I need a holder for the tracking capsules on our drill guidance system. Each capsule is 13 mm across and 8 high. Its lowest 3 mm are a plain cylinder with a 0.5 mm chamfer underneath, and the rest is a dome that the camera must see. The holder sits in a 12 mm through hole in a 6 mm acetal plate. Taking the plate's top face as zero, the capsule's underside must stand at +1 mm, on the hole's axis, and stay there.

Nothing else stands within 25 mm of the hole's centre, and nothing may show below the plate. The only loads are wiping with disinfectant and the odd knock. Three go on each system, so 30 a year.

The capsule's place is what counts, so one turned piece locates it both ways. I use acetal, like the plate, so that the press fit doesn't change with temperature.

The stem is 12.1 mm in the 12 mm hole and 4 mm long, which keeps it inside the 6 mm plate. Its end is tapered to start the press, and one groove, 1.1 mm wide, gives the plate's wall an edge to creep behind. A 24 mm flange seats on the plate and keeps the cup square.

The pocket is 3 mm deep with its floor 1 mm above the plate. It takes just the capsule's cylinder and leaves the dome free. At 12.9 mm it grips the capsule by 0.1 mm, and a flared mouth lets it start straight. The capsule closes the pocket some 2.2 mm above the floor, and if that were blind, the squeezed air could leave the capsule about 0.2 mm too high against a grip of roughly 100 N. So a 1 mm vent hole on the axis, from the pocket's floor through the stem, lets the air out into the plate's hole. The flange's top edge is bevelled by 1 mm, so a cloth doesn't catch.

CAD program (build123d, mm):

```python
"""Marker cup."""

from build123d import *

MARKER_D = 24
MARKER_H = 4
MARKER_STEM = 12
MARKER_STEM_L = 4
CAPSULE_D = 13
CAPSULE_SEAT = 3
MARKER_VENT = 1  # lets the air out from under the capsule
CUT = Mode.SUBTRACT
MARKER_OUTSIDE = [(MARKER_STEM - 0.8, -MARKER_STEM_L), (MARKER_STEM + 0.1, 0.5 - MARKER_STEM_L), (MARKER_STEM + 0.1, 0), (MARKER_D, 0), (MARKER_D, MARKER_H - 1), (MARKER_D - 2, MARKER_H)]
MARKER_INSIDE = [(MARKER_VENT, -MARKER_STEM_L), (MARKER_VENT, MARKER_H - CAPSULE_SEAT), (CAPSULE_D - 0.1, MARKER_H - CAPSULE_SEAT), (CAPSULE_D - 0.1, MARKER_H - 0.3), (CAPSULE_D + 0.6, MARKER_H)]
MARKER_BARB = (MARKER_STEM - 0.6, -2.5, 1.1)  # grooves: diameter, lower edge, width


def section(outside, inside=None):
    """Half the section of a turned piece, on the XZ plane."""
    inside = inside or [(0, outside[0][1]), (0, outside[-1][1])]
    ring = list(outside) + list(reversed(inside)) + [outside[0]]
    with BuildSketch(Plane.XZ) as half:
        with BuildLine():
            for a, b in zip(ring, ring[1:]):
                if len(b) > 2:
                    RadiusArc((a[0] / 2, a[1]), (b[0] / 2, b[1]), -b[2])
                elif a[:2] != b:
                    Line((a[0] / 2, a[1]), (b[0] / 2, b[1]))
        make_face()
    return half.sketch


def groove(d, z, width, inner=False):
    """A turned groove with its floor at diameter d."""
    with BuildSketch(Plane.XY.offset(z)) as ring:
        Circle(d / 2 + (0 if inner else 3))
        if not inner:
            Circle(d / 2, mode=CUT)
    extrude(ring.sketch, amount=width, mode=CUT)


with BuildPart() as cup:
    revolve(section(MARKER_OUTSIDE, MARKER_INSIDE), Axis.Z)
    groove(*MARKER_BARB)

result = cup.part
```
